Under the nose of our cleaning robot hangs a carrier that lets the water-collecting squeegee swing 15° to each side. You are designing the fixed pin it turns on.

Datum is the underside of the frame's nose plate, which is 8 mm steel with a 25.2 mm hole. The carrier has two plastic bushes of 25 mm bore and is 136 mm long over their flanges. It needs between 0.5 and 1 mm of end play. A 30 mm washer and an M8 × 16 screw close the lower end.

If the squeegee snags, it breaks away at about 1,000 N. That pull reaches the carrier horizontally, 170 mm below the datum. Dirty water and detergent splash the pin all day, and nobody will grease it. 200 a year.

The bushes run dry on this pin in dirty water, so rust would soon wear them out. I turn it from stainless 304 and leave it bare. At 24.95 mm it lets the 25 mm bushes turn freely.

The pin is loose in the plate's hole, so the snag load bends it hardest at the weld on the plate's upper side, 170 + 8 = 178 mm from the pull: 1,000 × 178 = 178 N·m on 1,525 mm³ is 117 MPa, a little over half the yield stress of 304. The tapped hole for the end screw is drilled only 25 mm deep from the lower end, so that section stays solid.

The pin reaches 136.75 mm below the plate, which leaves the 136 mm carrier 0.75 mm of end play once the washer is screwed tight against the pin. It also passes through the plate and stands 7 mm above it. There it gets a weld all round from above, away from the running surface. Both ends have 1 mm chamfers to lead into plate and bushes.

CAD program (build123d, mm):

```python
"""Kingpin, upright as fitted. The datum, the nose plate's underside, is at z = 300."""

import math
from build123d import *

X, Y, Z = Vector(1, 0, 0), Vector(0, 1, 0), Vector(0, 0, 1)
LOW = (Align.CENTER, Align.CENTER, Align.MIN)
CUT = Mode.SUBTRACT
PITCH = {3: 0.5, 4: 0.7, 5: 0.8, 6: 1, 8: 1.25, 10: 1.5, 12: 1.75, 16: 2, 22: 1.5}
PLATE_T = 8
NOSE_Z = 300
NOSE_TOP = NOSE_Z + PLATE_T
KING_D = 25
SWIVEL_Z = 165
SWIVEL_PLAY = 0.25


def at(point, way=Z, along=None):
    """A place whose z points along way."""
    way = Vector(way)
    return Location(Plane(point, x_dir=along or (Y if abs(way.normalized().X) > 0.9 else X - way * (way.X / way.length ** 2)), z_dir=way))


def lifted(seats, by):
    return [seat * Pos(0, 0, by) for seat in seats]


def turned_over(seats, depth):
    return [seat * at((0, 0, -depth), -Z) for seat in seats]


def outline(corners, plane=Plane.XY):
    """A sketch through corners (u, v) or (u, v, radius)."""
    ends = []
    for before, corner, after in zip([corners[-1], *corners], corners, [*corners[1:], corners[0]]):
        p = Vector(*corner[:2])
        if len(corner) == 2:
            ends.append([p])
            continue
        a, b = ((Vector(*q[:2]) - p).normalized() for q in (before, after))
        half = math.radians(a.get_angle(b)) / 2
        leg = corner[2] / math.tan(half)
        ends.append([p + a * leg, p + (a + b).normalized() * corner[2] * (1 / math.sin(half) - 1), p + b * leg])
    with BuildSketch(plane) as sketch:
        with BuildLine():
            for here, there in zip(ends, [*ends[1:], ends[0]]):
                if len(here) == 3:
                    ThreePointArc(*here)
                if (there[0] - here[-1]).length > 1e-6:
                    Line(here[-1], there[0])
        make_face()
    return sketch.sketch


def turn(corners, angle=360, start=0, mode=Mode.ADD):
    """A body of revolution about z through corners (r, z)."""
    revolve(outline(corners, Plane.XZ.rotated((0, 0, start))), Axis.Z, angle, mode=mode)


def pierce(seats, d, depth):
    """Holes that go depth into the work under each seat."""
    with Locations(*lifted(seats, -depth)):
        Cylinder(d / 2, depth + 0.5, align=LOW, mode=CUT)


def tap_hole(seats, d, thread, depth):
    """Blind threads, drilled deeper to the drill's point."""
    core = (d - PITCH[d]) / 2
    pierce(seats, d, thread)
    pierce(seats, 2 * core, depth)
    with Locations(*turned_over(seats, depth)):
        Cone(core, 0, 0.6 * core, align=LOW, mode=CUT)


def chamfered(d, z0, z1, c=1):
    return [(d / 2 - c, z0), (d / 2, z0 + c), (d / 2, z1 - c), (d / 2 - c, z1)]


KING_FOOT, KING_TOP, KING_THREAD = SWIVEL_Z - 1.5 - SWIVEL_PLAY, NOSE_TOP + 7, (8, 20, 25)
KINGPIN = chamfered(KING_D - 0.05, KING_FOOT, KING_TOP)

with BuildPart() as pin:
    turn([(0, KING_FOOT), *KINGPIN, (0, KING_TOP)])
    tap_hole([at((0, 0, KING_FOOT), -Z)], *KING_THREAD)

result = pin.part
```
